- Carries the end turns of twelve coils on one end of a stator, keeps them off the iron and keeps loose wire out of the rotor's bore. The same piece serves both ends.
- Datum: end face of the stack, and the motor's axis.
- Poles: twelve, 7 mm wide; backs of the shoes 37.8 mm from the axis; shoes 10.2 and 13.9 mm wide in turn. Wedges slide in between the shoes afterwards.
- Slot liners, 0.2 mm thick, stand 2.5 mm out of the stack beside each pole.
- Two radial slots, 3 x 3.5 mm, at 53 mm radius and opposite each other, behind pole middles.
- Coil: 36 turns of 1.0 mm wire in five layers, wound under tension.
- Room: outside 36.1 mm radius; screw bosses reach in to 50 mm, 30 degrees or more from the radial slots.
- Winding voltage 310 V DC, chopped. Needed: 20,000 a year.

Wire under tension pulls on every pole end, close to live copper, so I mould the piece in flame-rated, glass-filled PA6. It draws straight off the stack's face.

A rim 98.5 mm across joins twelve crowns. Each crown fits between the liners' cuffs and centres the piece. Above the cuffs it is round with a 3.7 mm radius, so the wire makes a half turn without a sharp bend. The crowns are hollow from below, to keep the walls near 1.2 mm.

On the bore side twelve tabs, 12 mm high, hold back all five layers. The crowns rise to 6.2 mm and each layer takes 1.06 mm, so the fifth ends at 11.5 mm: tabs of 11 mm would reach only to the middle of its wire, which could slip over them toward the bore. At 12 mm they stand 0.5 mm above the wire. They can't be much higher: the star point's splice passes over the edge of one tab 12.3 mm from the stack, which leaves 0.3 mm. The nearer end bell's floor is 15.5 mm from the stack. At the foot they are as wide as the shoes, so the wedges pass between them. The rim, 5 mm high, holds the sides of the turns on the outside. The crowns rise 1.2 mm above it, so there only the wire's tension holds the outer turns until they are varnished.

Two 2.9 mm pegs, 2.5 mm long, stand in the radial slots. They clock the piece with 0.1 mm of play and leave their distance free.

CAD program (CadQuery, mm):

```python
"""End insulator. A rim with twelve crowns, which carry the coils' ends, and twelve tabs, which keep the wire out of the bore."""

import math
import cadquery as cq

BORE = 68.3
POLES, POLE_W = 12, 7
POLE_TEETH = ((3, 7.2), (4, 6.9))  # teeth and their pitch on alternate poles
TOOTH_W = 1.7
SHOE_X = 37.8
PEG_R = 53
PEG_ANGLE = 150
PEG_SLOT_W = 3
LINER_T = 0.2
CUFF = 2.5  # the liners stand out of the stack by the creepage distance
PLATE_T, INSULATOR_D, INSULATOR_WALL = 1.2, 98.5, 1.2
RIM_H, TAB_H = 5, 12  # the tabs stand 0.5 above the fifth layer of wire, and 0.3 under the star point's splice


def tan(angle):
    return math.tan(math.radians(angle))


def pin(d, start, end, angle):
    """A round boss or core pin that is d across at z = start, and narrows toward z = end."""
    height = abs(end - start)
    return cq.Solid.makeCone(d / 2, d / 2 - height * tan(angle), height,
                             cq.Vector(0, 0, start), cq.Vector(0, 0, end - start))


def shoe_edge(pole):
    """Half the width of that pole's shoe."""
    count, pitch = POLE_TEETH[pole % 2]
    return BORE / 2 * math.sin(math.radians((count - 1) / 2 * pitch) + math.asin(TOOTH_W / BORE))


TAB_X = SHOE_X - INSULATOR_WALL


def draft_ends(bar, start, end, angle):
    """Lean the two ends of a bar along x toward each other, from their full distance at z = 0."""
    inward = TAB_H * tan(angle)
    side = (
        cq.Workplane("XZ")
        .polyline([(start, 0), (end, 0), (end - inward, TAB_H), (start + inward, TAB_H)])
        .close()
        .extrude(POLE_W * 2, both=True)
    )
    return bar.intersect(side)


def crown(inset, start, end):
    """A round-topped bar between the liners' cuffs, on the end of the pole that lies on +x; with an inset, the hollow in it."""
    radius, foot = POLE_W / 2 + LINER_T - inset, POLE_W / 2 - 0.05 - inset
    knee_x = foot - 0.1
    knee_y = CUFF + math.sqrt(radius ** 2 - knee_x ** 2)
    return (
        cq.Workplane("YZ").workplane(offset=start)
        .moveTo(-knee_x, knee_y)
        .lineTo(-foot, 0)
        .lineTo(foot, 0)
        .lineTo(knee_x, knee_y)
        .threePointArc((0, CUFF + radius), (-knee_x, knee_y))
        .close()
        .extrude(end - start)
    )


def wire_guard(pole):
    """A tab as wide as that pole's shoe, so that the wedges pass it."""
    foot = shoe_edge(pole)
    top = foot - TAB_H / tan(87)
    tab = (
        cq.Workplane("YZ").workplane(offset=TAB_X)
        .polyline([(-foot, 0), (foot, 0), (top, TAB_H), (-top, TAB_H)])
        .close()
        .extrude(INSULATOR_WALL)
        .edges("|X and >Z").fillet(3)
    )
    return draft_ends(tab, TAB_X, SHOE_X, 0.8)


rim, lean = INSULATOR_D / 2, tan(1)
tabs = [wire_guard(pole) for pole in range(2)]
bar = crown(0, TAB_X + INSULATOR_WALL / 2, rim - INSULATOR_WALL / 2)
hollow_end = rim - INSULATOR_WALL - 0.2
hollow = draft_ends(crown(INSULATOR_WALL, SHOE_X, hollow_end), SHOE_X, hollow_end, 1)

insulator = (
    cq.Workplane("XZ")
    .polyline([
        (rim - INSULATOR_WALL, 0),
        (rim, 0),
        (rim - RIM_H * lean, RIM_H),
        (rim - INSULATOR_WALL + RIM_H * lean, RIM_H),
    ])
    .close()
    .revolve(360, (0, 0, 0), (0, 1, 0))
)
for pole in range(POLES):
    tab, outside, inside = (
        body.rotate((0, 0, 0), (0, 0, 1), pole * 360 / POLES) for body in (tabs[pole % 2], bar, hollow)
    )
    insulator = insulator.union(tab).union(outside).cut(inside)

lugs = (
    cq.Workplane("XY")
    .polarArray(PEG_R - 3, PEG_ANGLE, 360, 2)
    .slot2D(6 + 5.5, 5.5)
    .extrude(PLATE_T)
    .cut(cq.Workplane("XY").circle(rim - INSULATOR_WALL / 2).extrude(PLATE_T))
)
peg = pin(PEG_SLOT_W - 0.1, 0, -2.5, 2)
pegs = (
    cq.Workplane("XY")
    .polarArray(PEG_R, PEG_ANGLE, 360, 2)
    .eachpoint(lambda loc: peg.moved(loc))
)

result = insulator.union(lugs).union(pegs)
```
